- Closes the back of a small walking robot's left thigh, between the hip drive and the knee drive.
- Datum: hip pitch axis at the thigh's middle; x back, z up, outward is -y; in mm.
- Inside is a metal link with outer faces at y ±19. Its rear edges reach furthest back at x 1.7, z -25.
- The front shell meets it along x -12.8 from z -27.5 to -36, and the seam runs back to x -6, z -15.8 and x -4.6, z -43.6.
- Two 1.6 x 6 screws (heads 3 across) go forward into the front shell at y 20.9 and y -24, both at z -31.7.
- Keep free for the knee drive: y ±18 below z -39.
- A lead runs down behind, from x 12 at z -17 to x 7 at z -35.
- The other thigh is close: stay within y 25.
- Children grip it, and it takes knocks in falls.
- 2,000 a year.

This is a cover, but hands squeeze it and falls strike it, so it should pass a push on to the link. I mould it in PC-ABS, 1.6 mm thick, parted along its rim, and paint it to match the other shells.

Two pads inside stand against the link's rear edges at z -24.6, so a push from behind reaches the metal instead of the screws.

The screws sit at the bottom of deep wells, on 1.6 mm of material at the seam, and draw both shells together round the link. The outer well is round, 3.4 mm across. The inner screw stands close beside the link, and the skin there ends just beyond its head. No wall fits between, so that well is a slot, open to the side.

A notch across the lower edge, 38 mm wide and up to z -38.5, clears the knee drive. The back slopes forward toward the knee and stays in front of the lead.

The model, in CadQuery:

```python
"""Left thigh rear."""

import math
import cadquery as cq

FACE = 17.5
SHEET = 1.5
LIMB_WALL = 1.6
DRAFT = 1


def front(x):
    """Workplane at x with (y, z) on it; its normal points along +x."""
    return cq.Workplane("YZ", origin=(x, 0, 0))


def block(y, z, w, h, x, depth, draft):
    """A rectangular boss or hole that starts at x and widens on its way."""
    grow = 2 * depth * math.tan(math.radians(draft))
    return (
        front(x).center(y, z).rect(w, h)
        .workplane(offset=depth).rect(w + grow, h + grow)
        .loft(ruled=True)
    )


def post(y, z, d, x, depth, draft):
    """A round boss or hole that starts at x with diameter d and widens on its way."""
    far = d / 2 + depth * math.tan(math.radians(draft))
    return cq.Workplane(obj=cq.Solid.makeCone(d / 2, far, depth, cq.Vector(x, y, z), cq.Vector(1, 0, 0)))


def hull(rings, blends, wall=0.0):
    """A solid through sections of four corners (x, y, z, rounding), from a flat crown to a flat base, blended at each section but the last.
    Its long sides stop short of the corners by the rounding.
    With wall: the room inside it, which runs past the base."""
    cage, n = [[cq.Vector(*p[:3]) for p in ring] for ring in rings], len(rings[0])
    centre = sum((v for ring in cage for v in ring), cq.Vector()) * (1 / (n * len(cage)))

    def normal(loop):
        area = sum((a.cross(b) for a, b in zip(loop, [*loop[1:], loop[0]])), cq.Vector()).normalized()
        return area * math.copysign(1, area.dot(sum(loop, cq.Vector()) * (1 / len(loop)) - centre))

    def sunk(i, j):
        walls = [
            normal([cage[a][b % n], cage[a][(b + 1) % n], cage[a + 1][(b + 1) % n], cage[a + 1][b % n]])
            for a in (i - 1, i) if 0 <= a < len(cage) - 1
            for b in (j - 1, j)
        ]
        end = [(normal(cage[i]), wall if i else -wall)] if i in (0, len(cage) - 1) else []
        move = cq.Vector()
        for _ in range(12):
            move = move + sum((w * (-wall - move.dot(w)) for w in walls), cq.Vector()) * (1 / len(walls))
            move = move + sum((w * (by - move.dot(w)) for w, by in end), cq.Vector())
        return cage[i][j] + move

    def toward(a, b, size):
        return min(max(size - 0.7 * wall, min(size, 0.4)) / (b - a).Length, 0.46)

    if wall:
        cage = [[sunk(i, j) for j in range(n)] for i in range(len(cage))]
    # corners 0-1 and 2-3 bound the long sides
    nets = [
        [v + (ring[j ^ 1] - v) * toward(v, ring[j ^ 1], sizes[j][3]) for j, v in enumerate(ring)]
        for ring, sizes in zip(cage, rings)
    ]
    middle = sum(cage[0], cq.Vector()) * (1 / n)

    columns = []
    for j in range(n):
        corners = [middle] + [ring[j] for ring in cage]
        points = [middle] + [net[j] for net in nets]
        edges, last = [], None
        for i, size in enumerate(blends, 1):
            start, end = [
                points[i] + (points[k] - points[i]) * toward(corners[i], corners[k], size)
                for k in (i - 1, i + 1)
            ]
            if last is not None:
                edges.append(cq.Edge.makeLine(last, start))
            edges.append(cq.Edge.makeBezier([start, points[i], end]))
            last = end
        edges.append(cq.Edge.makeLine(last, points[-1]))
        columns.append(edges)

    faces = [
        cq.Face.makeRuledSurface(a, b)
        for column, after in zip(columns, [*columns[1:], columns[0]])
        for a, b in zip(column, after)
    ]
    for loop in ([c[0].startPoint() for c in columns], [c[-1].endPoint() for c in columns]):
        faces.append(cq.Face.makeFromWires(cq.Wire.makePolygon(loop, close=True)))
    return cq.Workplane(obj=cq.Solid.makeSolid(cq.Shell.makeShell(faces)))


THIGH_SEAM = [(-6, -15.8), (-12.8, -27.5), (-12.8, -36), (-4.6, -43.6)]
THIGH_SCREWS = [(20.9, -31.7), (-24, -31.7)]  # inner and outer; they draw the two shells together round the link
THIGH_JOINT = THIGH_SEAM[1][0]
THIGH_SEAT = THIGH_JOINT + LIMB_WALL


def across(corners):
    """A section from corners (x, inner y, outer y, z, rounding)."""
    return [(x, inner, z, r) for x, inner, _, z, r in corners] + [(x, outer, z, r) for x, _, outer, z, r in corners[::-1]]


def thigh_rear_skin(wall=0.0):
    crown = [(10.6, 21, -22, -10, 2), (-2.4, 21, -22, -50, 2)]
    waist = [(7, 22.6, -27.4, -8, 2), (-7, 22.6, -27.4, -52, 2)]
    base = [(-20, 23.1, -28, -6, 2), (-20, 23.1, -28, -54, 2)]
    return hull([across(crown), across(waist), across(base)], [1.2, 1.5], wall)


def thigh_rear_plan():
    return (
        cq.Workplane("XZ", origin=(0, 60, 0))
        .polyline([*THIGH_SEAM, (40, -44.6), (40, -14.8)]).close()
        .extrude(120)
        .edges("|Y").edges("<X").fillet(3)
    )


def thigh_screw_wells():
    """The inner one is a slot, as there is no room for a wall beside it."""
    y, z = THIGH_SCREWS[0]
    return [
        block(y + 1.65, z, 6.7, 3.4, THIGH_SEAT, 25, 0.6),
        post(*THIGH_SCREWS[1], 3.4, THIGH_SEAT, 25, 0.6),
    ]


part = thigh_rear_skin().cut(thigh_rear_skin(LIMB_WALL))

inside = thigh_rear_skin(LIMB_WALL / 2)
y, z = THIGH_SCREWS[0]
pads = [block(s * (FACE + SHEET / 2), -24.6, SHEET, 4, 1.8, 6, DRAFT) for s in (1, -1)]  # they bear on the link's rear edges
bosses = [
    block(y + 1.5, z, 6, 5.6, THIGH_JOINT, 20, 0.5),
    post(*THIGH_SCREWS[1], 5.6, THIGH_JOINT, 20, 0.5),
    *pads,
]
for boss in bosses:
    part = part.union(boss.intersect(inside))

part = part.intersect(thigh_rear_plan())

# clears the knee servo and its lead
part = part.cut(front(-10).center(0, -48).rect(38, 19).extrude(30).edges("|X").fillet(2))

for well in thigh_screw_wells():
    part = part.cut(well)
part = part.cut(front(THIGH_JOINT).pushPoints(THIGH_SCREWS).circle(1.8 / 2).extrude(LIMB_WALL))

result = part
```
